This housing holds the air bearings of a turning wafer chuck on an indexing table. Its tilt must be adjustable.

Heights are from the table's top face, on the chuck's axis.

- Two porous bushes are bonded in from the ends: 90 mm outside, 60 mm long, with flanges 140 × 10 mm for thrust. Air at 0.6 MPa must reach the back of each flange and a waist 12 to 48 mm behind it.
- Thrust faces run at +43 and −122 mm. The shaft is 70 mm.
- The table's bore is 151 mm for the top 24 mm, then 160 mm. The table is 50 mm thick.
- Three jacks, M20 × 1, stand on the table on a 190 mm circle, threaded from +13 to +31 mm. Springs 28 mm across press down over each.
- Supply: a G1/8 elbow, below the table, on the side that faces the table's axis. One jack stands opposite, farthest from that axis.

Grinding pushes down with 300 N, up to 150 mm off the axis. Slurry lies on the table, and none may pass. 120 a year.

The thrust faces less the 10 mm flanges put the end faces at +33 and −112 mm, so the housing is 145 mm long. The bushes' centres are then 85 mm apart. The 45 Nm from an edge load puts 530 N on each, or 0.13 MPa over 70 × 60 mm.

Stainless 304 stands the slurry. The blank is solid round bar, drilled and bored through: standard hollow bar big enough for the 230 mm collar has a bore of 150 mm or more, too wide for the 90 mm bush seats. The seats and both ends are ground after turning.

The barrel is 150 mm, which leaves 0.5 mm all round for tilting. A 5 mm O-ring, 12 mm below the table's top, seals that gap and still lets the housing move. A collar 230 mm across and 20 mm thick takes the jack threads and the springs.

Air enters 115 mm below the housing's top face, which is 82 mm below the table's top, straight into the lower bush's waist. On its way it crosses an 8 mm gallery that runs from end to end. The gallery opens into 1.5 mm recesses behind both flanges, and a pocket leads on to the upper waist. An 8 mm hole between the bushes lets spent air out.

The model, in CadQuery:

```python
"""Chuck housing. z = 0 is its top end face, 33 mm above the table's top; x points away from the table's axis."""

import cadquery as cq

PIPE_THREAD = (9.73, 0.907)  # G1/8
HOUSING_SEAL = (143, 5)
GROOVE_WIDE = 1.2
GALLERY = 6
JOURNAL = 70
BUSH = 90
BUSH_LONG, BUSH_LAND, AIR_ROOM, AIR_FEED_R, VENT = 60, 12, (124, 1.5), 57, 8
CHUCK_HOUSING = 145
CHUCK_BARREL = 150
CHUCK_COLLAR = (230, 20)
CHUCK_SEAL_Z, CHUCK_INLET_Z = -45, BUSH_LONG / 2 - CHUCK_HOUSING
TILT_THREAD = (20, 1)

r, (collar, thick) = CHUCK_BARREL / 2, CHUCK_COLLAR
room, deep = AIR_ROOM

# Half section, with the recesses behind the bush flanges at both ends
part = (
    cq.Workplane("XZ")
    .moveTo(BUSH / 2 + 1, deep - CHUCK_HOUSING)
    .lineTo(room / 2, deep - CHUCK_HOUSING)
    .lineTo(room / 2, -CHUCK_HOUSING)
    .lineTo(r - 2, -CHUCK_HOUSING)
    .lineTo(r, 2 - CHUCK_HOUSING)
    .lineTo(r, -thick - 1)
    .tangentArcPoint((1, 1), relative=True)
    .lineTo(collar / 2 - 1, -thick)
    .lineTo(collar / 2, 1 - thick)
    .lineTo(collar / 2, -1)
    .lineTo(collar / 2 - 1, 0)
    .lineTo(room / 2, 0)
    .lineTo(room / 2, -deep)
    .lineTo(BUSH / 2 + 1, -deep)
    .lineTo(BUSH / 2, -deep - 1)
    .lineTo(BUSH / 2, deep - CHUCK_HOUSING + 1)
    .close()
    .revolve(360, (0, 0), (0, 1))
)

# Seal groove
inside, cord = HOUSING_SEAL
groove = GROOVE_WIDE * cord
part = part.cut(
    cq.Workplane("XY", origin=(0, 0, CHUCK_SEAL_Z - groove / 2))
    .circle(inside / 2 + cord)
    .circle(inside / 2)
    .extrude(groove)
)

# tapped M20 x 1
part = part.cut(
    cq.Workplane("XY").polarArray(190 / 2, 0, 360, 3).circle(TILT_THREAD[0] / 2).extrude(-thick)
)

# air gallery to both thrust faces
part = part.cut(
    cq.Workplane("XY").center(-AIR_FEED_R, 0).circle(VENT / 2).extrude(-CHUCK_HOUSING)
)

# and on to the upper waist
part = part.cut(
    cq.Workplane("XY", origin=(-BUSH / 2, 0, -BUSH_LAND - 4))
    .box(12, 14, BUSH_LAND + 4, centered=(True, True, False))
    .edges("|Z")
    .fillet(4.5)
)

# Air inlet: spot face, pipe thread, core hole and gallery
thread, pitch = PIPE_THREAD
inlet = cq.Workplane("YZ", origin=(1 - r, 0, CHUCK_INLET_Z))
part = (
    part.cut(inlet.circle(17 / 2).extrude(-5))
    .cut(inlet.circle(thread / 2).extrude(8))
    .cut(inlet.circle(round(thread - pitch, 1) / 2).extrude(8 + 3 * pitch))
    .cut(inlet.circle(GALLERY / 2).extrude(r - JOURNAL / 2))
)

# Vent through the side of the barrel
part = part.cut(
    cq.Workplane("XZ", origin=(0, JOURNAL / 2, -CHUCK_HOUSING / 2)).circle(VENT / 2).extrude(-r)
)

result = part
```
